Design the stem that carries a pan scraper. At the top it pushes onto an upright spigot, 10 mm in diameter and 26 mm long, which stands 21 mm from the pan's axis. The spigot's shoulder is level with the centre of the pan's round wall. A 2.6 mm cross hole for a spring clip lies 12 mm below the shoulder, square to the line from the pan's axis to the spigot, and a seal ring holds the stem 1.2 mm off it.

At the bottom, the scraper's flat holder faces the pan's centre from 166 mm away, on a line leaning 18.3° outward from the vertical. A second scraper's leg, 10 mm thick, is welded to the stem's side 110 mm from the pan's centre. A bone under the holder can push it sideways with 200 N, 140 mm below the spigot's tip and 55 mm from the pan's axis. The motor that drives the stem round that axis is rated for 25 N m, and its driver has a torque limit. It works in hot food and is washed by hand. 500 are needed yearly.

The holder faces the pan's centre, so the stem should meet it along a line through that centre; its end can then be cut square. From the spigot it drops 57.8 mm, bends 18.3° at a 28 mm radius, and runs 94.6 mm straight to the holder, where it is welded. The second scraper's leg lands on this straight.

The jam load sets the diameter. The weak place is the foot of the socket, where the bar is a tube. With 14 mm outside and a 10 mm bore the section modulus is 199 mm³, and 200 N × 140 mm gives 141 MPa. 304 yields at 205. A 12 mm bar would leave 88 mm³ and 318 MPa, and would bend.

The 200 N holds only with the driver's torque limit set to 11 N m, which is 200 N × 55 mm. At its rated 25 N m the motor would push with 455 N; that gives 320 MPa and bends the 14 mm stem too. So the limit must be set before the stirrer first runs.

The socket is blind, 26 mm deep, and the seal ring shuts its mouth. Juice can still creep in round the clip, through the cross hole, so the stem must come off at each wash and its socket be brushed out. Its cross hole is 10.8 mm from the top, which allows for the seal's gap.

It is bent from bright 304 bar, then drilled in a jig.

The part in FreeCAD (millimetres):

```python
"""Paddle rod: the scraper's stem, as it hangs. The pan's axis is x = y = 0, the spigot stands toward +x, and the pan's centre lies at z = -108."""

import math
import FreeCAD as App
import Part
from FreeCAD import Vector

Y, Z = Vector(0, 1, 0), Vector(0, 0, 1)
WOK = Vector(420, 262, 1055)  # where the tilt axis meets the bowl's axis
BOWL_C = 97
HEAD = Vector(WOK.x, WOK.y, 1260)
HUB_BOTTOM = -104
ROD_D, ROD_R, ROD_COLLAR, ROD_SPIGOT = 14, 21, (16, 4), (10, 26)
COTTER_HOLE = 2.6
TOOL_GAP = 1.2
TOOL_PIN_DOWN = 12
ROD_BEND_R = 28
PADDLE_R = 170
PADDLE_TRAIL = 13
PADDLE_AT = (13, 36)
HOLDER = (56, 22, 4)
BOWL_Z = WOK.z + BOWL_C - HEAD.z

ROD_SHOULDER = HUB_BOTTOM - ROD_COLLAR[1]
lean = math.acos(math.cos(math.radians(PADDLE_TRAIL)) * math.cos(math.radians(PADDLE_AT[0])))
ROD_WAY = Vector(math.sin(lean), 0, -math.cos(lean))
HOLDER_R, ROD_LEAN = PADDLE_R - HOLDER[2], math.degrees(lean)
ROD_KNEE, ROD_CUT = ROD_R / ROD_WAY.x, ROD_BEND_R * math.tan(lean / 2)
ROD_TOP = ROD_SHOULDER - TOOL_GAP


def tool_socket(x, top, size):
    """A blind socket for a spigot, and the hole for its cotter."""
    d, depth = size
    bore = Part.makeCylinder(d / 2, depth, Vector(x, 0, top), -Z)
    tip = Part.makeCone(d / 2, 0, 0.3 * d, Vector(x, 0, top - depth), -Z)
    cotter = Part.makeCylinder(COTTER_HOLE / 2, 2 * ROD_D, Vector(x, -ROD_D, top + TOOL_GAP - TOOL_PIN_DOWN), Y)
    return [bore, tip, cotter]


# The rod: a straight down, a bend toward +x, and a straight to the holder
knee = Vector(0, 0, BOWL_Z) + ROD_WAY * ROD_KNEE
bend_start = knee + Z * ROD_CUT
bend_end = knee + ROD_WAY * ROD_CUT

upper = Part.makeCylinder(ROD_D / 2, ROD_TOP - bend_start.z, bend_start, Z)
section = Part.Face(Part.Wire(Part.makeCircle(ROD_D / 2, bend_start, -Z)))
bend = section.revolve(bend_start + Vector(ROD_BEND_R, 0, 0), -Y, ROD_LEAN)
lower = Part.makeCylinder(ROD_D / 2, HOLDER_R - ROD_KNEE - ROD_CUT, bend_end, ROD_WAY)

rod = upper.multiFuse([bend, lower]).removeSplitter()
for tool in tool_socket(ROD_R, ROD_TOP, ROD_SPIGOT):
    rod = rod.cut(tool)

result = rod.removeSplitter()
Part.show(result)
```
